Each wheel of a 75 kg robot needs a swinging arm that joins its gearmotor, its bearing housing and its pivot, and the same arm should serve left, right, front and rear, 40 a year. Measured from the wheel's axis, a 12 mm pivot pin lies 110 mm away in flanged bushes (14 mm outside, 1 mm flanges) between plates 25.4 mm apart, and rubber buffers 26 mm across press from above and below at 50 mm, round a fixed 10 mm sleeve, while the arm swings 3.7° up and 2.5° down. The motor bolts to the inboard face (25 mm pilot, four M4 on a 35 mm circle), the housing to the outboard face (44 mm spigot 2.5 mm deep, 62 mm flange, four M4 on a 53 mm circle), a 25 mm coupling between them has a set screw 11.5 mm from the motor's face, and the wheel pushes up with 245 N, 55 mm outboard of the arm's middle.

Motor, housing and pivot must share one alignment, so I mill the part from solid 6061 and cut all their bores in one set-up; it is then turned over and faced.

- **Thickness:** 23 mm, which with two 1 mm flanges leaves 0.4 mm between the plates.
- **Seats:** a 44 mm bore, 18 mm deep, takes the housing's spigot and gives the coupling room. The 5 mm floor left holds the motor, with a 25.03 mm pilot bore.
- **Arm:** 26 mm high, blended into a 62 mm disc by 8 mm radii.
- **Buffer hole:** 13 mm, so the sleeve has 1.5 mm all round. At 3.7° the hole's ends shift by up to 1 mm.
- **Strength:** that hole leaves 10 x 26 mm. 245 N x 50 mm over 1,127 mm³ is 11 MPa; the wheel's offset adds twist of a similar order.
- **Set screw:** an 8 mm cross hole lets a key reach it.
- **One part for four corners:** everything is symmetrical above and below, so turning it over changes its hand.

The part in build123d (millimetres):

```python
"""Pod. Alike above and below, so that one pod serves all four corners. z = 0 is the motor's seat.

It lies on its side here: z runs outboard along the wheel's axis, x from that axis to the pivot, and above and below are +y and -y.
"""

import math
from build123d import *

WHEELBASE = 370
RAIL_X = 155
PIVOT_Y = 75
BUFFER_Y = 135
POD_REACH, POD_BUFFER = WHEELBASE / 2 - PIVOT_Y, WHEELBASE / 2 - BUFFER_Y
POD_T, POD_D, POD_ARM, POD_FLOOR, POD_ROOM, POD_BLEND = 23, 62, 26, 5, 44, 8
POD_TAP, POD_PILOT = 10, 25.03
POD_IN = RAIL_X - POD_T / 2
POD_BOLT_HOLE, POD_KEY_HOLE = 13, 8  # for the buffers' sleeve and the coupling's set screw
BUSH_D = 14
MOTOR_PCD = 35
COUPLING_HUB = 11
COUPLING_AT = POD_IN + POD_FLOOR + 1
HOUSING_PCD = 53
CLEAR = {3: 3.4, 4: 4.5, 5: 5.5, 6: 6.6}
LEAD_IN = 0.5  # chamfers of the housing's and the bushes' bores, at the outboard face
Y = Vector(0, 1, 0)
Z = Vector(0, 0, 1)


def sin(degrees):
    return math.sin(math.radians(degrees))


def cos(degrees):
    return math.cos(math.radians(degrees))


def at(origin, z=Z, x=None):
    """A place with its z axis along z and its x axis along x."""
    return Location(Plane(origin, x_dir=x, z_dir=z))


def ring(pcd, count, start=0):
    return [(pcd / 2 * cos(start + 360 * k / count), pcd / 2 * sin(start + 360 * k / count)) for k in range(count)]


def pod_outline():
    with BuildSketch() as outline:
        Circle(POD_D / 2)
        with Locations((POD_REACH / 2, 0)):
            SlotCenterToCenter(POD_REACH, POD_ARM)
        fillet([v for v in outline.vertices() if 0 < v.X < POD_D / 2 and abs(v.Y) > 1], POD_BLEND)
    return outline.sketch


POD_CROSS_HOLES = [(POD_BUFFER, POD_T / 2, POD_BOLT_HOLE), (0, COUPLING_AT + COUPLING_HUB / 2 - POD_IN, POD_KEY_HOLE)]

with BuildPart() as pod:
    extrude(pod_outline(), amount=POD_T)
    with Locations(Plane.XY.offset(POD_T)):
        CounterBoreHole(POD_PILOT / 2, POD_ROOM / 2, POD_T - POD_FLOOR)
        with Locations((POD_REACH, 0)):
            Hole(BUSH_D / 2)
        with Locations(*ring(HOUSING_PCD, 4, 45)):
            Hole(4 / 2, POD_TAP)
        with Locations(*ring(MOTOR_PCD, 4, 45)):
            Hole(CLEAR[4] / 2)
    chamfer([e for e in pod.faces().sort_by(Axis.Z)[-1].edges().filter_by(GeomType.CIRCLE) if round(2 * e.radius) in (POD_ROOM, BUSH_D)], LEAD_IN)
    for x, z, d in POD_CROSS_HOLES:
        with Locations(at((x, 0, z), Y)):
            Hole(d / 2)

result = pod.part
```
